Divider between the two stacked compartments of a delivery robot. Datum: robot's centre plane, drive axle, and the seam between the upper and lower doors; x right as seen from the front, y rearward, z up; mm.

- Carries 15 kg in the upper compartment; the lower one's lining starts at z −2.6.
- Side walls' inner faces at x ±143, y −104 to 210; M4 screws at y −80, 45, 196, z −11.
- Back plate at y 214.
- Door leaves end at z ±2.5 with their outer faces at y −232; the divider reaches between them.
- Door keepers above and below share two M3 screws at x ±4.5, y −212.
- Outer side panels have their inner faces at x ±195; M4 screws at y −113, the right one at z −12, the left at +12.
- Wiped clean; 2,000 a year.

The door seam and the lining below leave little height, so the divider must be thin sheet. I take 2 mm DC01 steel, laser-cut, bent and painted.

Treated as a strip 286 mm wide and 300 deep on two supports, 147 N spread over it gives 147 × 286 / 8 / 200 mm³ = 26 MPa and a sag of 1.1 mm. The lining lies 1.6 mm below the underside.

Flanges fold down along both walls and carry pressed-in M4 nuts, so the screws go in from outside the walls. Ahead of the walls the sheet widens to the side panels and runs forward to y −227, between the leaves with 1.5 mm to each.

At the panels, two short tabs take the screws. The right one folds down and the left one up, as the screw heights ask. Slots at their roots let them bend without tearing the plate.

CAD program (FreeCAD, mm):

```python
"""Shelf. Here z counts from the ground: the brief's z 0, the door seam, lies at MID_Z."""

import math
import FreeCAD as App
import Part
from FreeCAD import Vector

WALL = 3
BOW = 2000  # radius of the front and rear faces
CABIN_PLAN = (200, -232, 240, 30, 50)
INLAY_T = 2
TAB_X = CABIN_PLAN[0] - INLAY_T - WALL
TAB_Y = -113
MID_Z = 712  # seam between the bays
BAY_FRONT = -104
LEAF_STOP_Y = -212
KEEPER_H = 8
SHEET = 2
WALL_X = 143
WALL_REAR = 214
CLEAR = {3: 3.4, 4: 4.5, 5: 5.5, 6: 6.6, 8: 9}
CLINCH = {3: 4.2, 4: 5.4, 5: 6.4, 6: 8.7}  # holes for self-clinching nuts
WALL_OUT = WALL_X + SHEET
UP = Vector(0, 0, 1)
SIDES = {"right": 1, "left": -1}

# each screw is the point under its head and the direction from its tip to its head
shelf_screws = [(Vector(sx * WALL_OUT, y, MID_Z - 11), Vector(sx, 0, 0)) for sx in SIDES.values() for y in (-80, 45, 196)]
keeper_screws = [(Vector(x, LEAF_STOP_Y, MID_Z + SHEET / 2 + KEEPER_H), UP) for x in (-4.5, 4.5)]
jamb_screws = [(Vector(sx * (TAB_X + WALL), TAB_Y, MID_Z - sx * 12), Vector(sx, 0, 0)) for sx in SIDES.values()]


def holes(spots, d, depth=12):
    """Holes along the shanks of screws that stand at spots."""
    return [Part.makeCylinder(d / 2, depth + 0.5, p + up * 0.5, up * -1) for p, up in spots]


def flange(x, y, sx, sz, width, length, t):
    """A bend of inner radius t with a plain flange behind it, on side sx of the shelf, turned up (sz 1) or down (sz -1)."""
    def at(u, v):
        return Vector(sx * (x + u), y - width / 2, MID_Z + sz * v)

    centre = 1.5 * t
    end = centre + length
    c = math.sqrt(0.5)
    profile = Part.Wire([
        Part.Arc(at(0, -t / 2), at(2 * t * c, centre - 2 * t * c), at(2 * t, centre)).toShape(),
        Part.makeLine(at(2 * t, centre), at(2 * t, end)),
        Part.makeLine(at(2 * t, end), at(t, end)),
        Part.makeLine(at(t, end), at(t, centre)),
        Part.Arc(at(t, centre), at(t * c, centre - t * c), at(0, t / 2)).toShape(),
        Part.makeLine(at(0, t / 2), at(0, -t / 2)),
    ])
    return Part.Face(profile).extrude(Vector(0, width, 0))


flat, front, rear = WALL_X - 2 * SHEET, BAY_FRONT + 8, WALL_REAR - 4
bottom, root, tab = MID_Z - SHEET / 2, TAB_X - 2 * SHEET, 2 * (BAY_FRONT - 1 - TAB_Y)

# the front follows the cabin plan, 5 inside it
half = CABIN_PLAN[0] - 5
bow = BOW - 5
bow_y = CABIN_PLAN[1] + BOW
r = CABIN_PLAN[3] - 5
lean = math.asin((half - r) / (bow - r))
corner_y = bow_y - (bow - r) * math.cos(lean)
middle = (lean - math.pi / 2) / 2
bow_end = (bow * math.sin(lean), bow_y - bow * math.cos(lean))

# relief slots beside the tabs
slot_y = TAB_Y - (tab + SHEET) / 2
slot_x = root + 5 - 16 / 2 + SHEET / 2


def side_edges(sx):
    """The outline of side sx, from the front bow to the rear edge."""
    def at(x, y):
        return Vector(sx * x, y, bottom)

    corner = Part.Arc(
        at(*bow_end),
        at(half - r + r * math.cos(middle), corner_y + r * math.sin(middle)),
        at(half, corner_y),
    ).toShape()
    slot_end = Part.Arc(
        at(slot_x, slot_y - SHEET / 2),
        at(slot_x - SHEET / 2, slot_y),
        at(slot_x, slot_y + SHEET / 2),
    ).toShape()
    points = [
        at(slot_x, slot_y + SHEET / 2),
        at(root, slot_y + SHEET / 2),
        at(root, BAY_FRONT - 1),
        at(flat, BAY_FRONT - 1),
        at(flat, rear),
    ]
    return [
        corner,
        Part.makeLine(at(half, corner_y), at(half, slot_y - SHEET / 2)),
        Part.makeLine(at(half, slot_y - SHEET / 2), at(slot_x, slot_y - SHEET / 2)),
        slot_end,
    ] + [Part.makeLine(a, b) for a, b in zip(points, points[1:])]


front_edge = Part.Arc(
    Vector(-bow_end[0], bow_end[1], bottom),
    Vector(0, bow_y - bow, bottom),
    Vector(bow_end[0], bow_end[1], bottom),
).toShape()
rear_edge = Part.makeLine(Vector(flat, rear, bottom), Vector(-flat, rear, bottom))
outline = Part.Wire([front_edge] + side_edges(1) + [rear_edge] + side_edges(-1)[::-1])
sheet = Part.Face(outline).extrude(Vector(0, 0, SHEET))

flanges = []
for sx in SIDES.values():
    flanges.append(flange(flat, (front + rear) / 2, sx, -1, rear - front, 15, SHEET))
    flanges.append(flange(root, TAB_Y, sx, -sx, tab, 16, SHEET))

shelf = sheet.fuse(flanges).removeSplitter()
shelf = shelf.cut(holes(shelf_screws, CLINCH[4]) + holes(keeper_screws, CLEAR[3]) + holes(jamb_screws, 4))

result = shelf.removeSplitter()
Part.show(result)
```
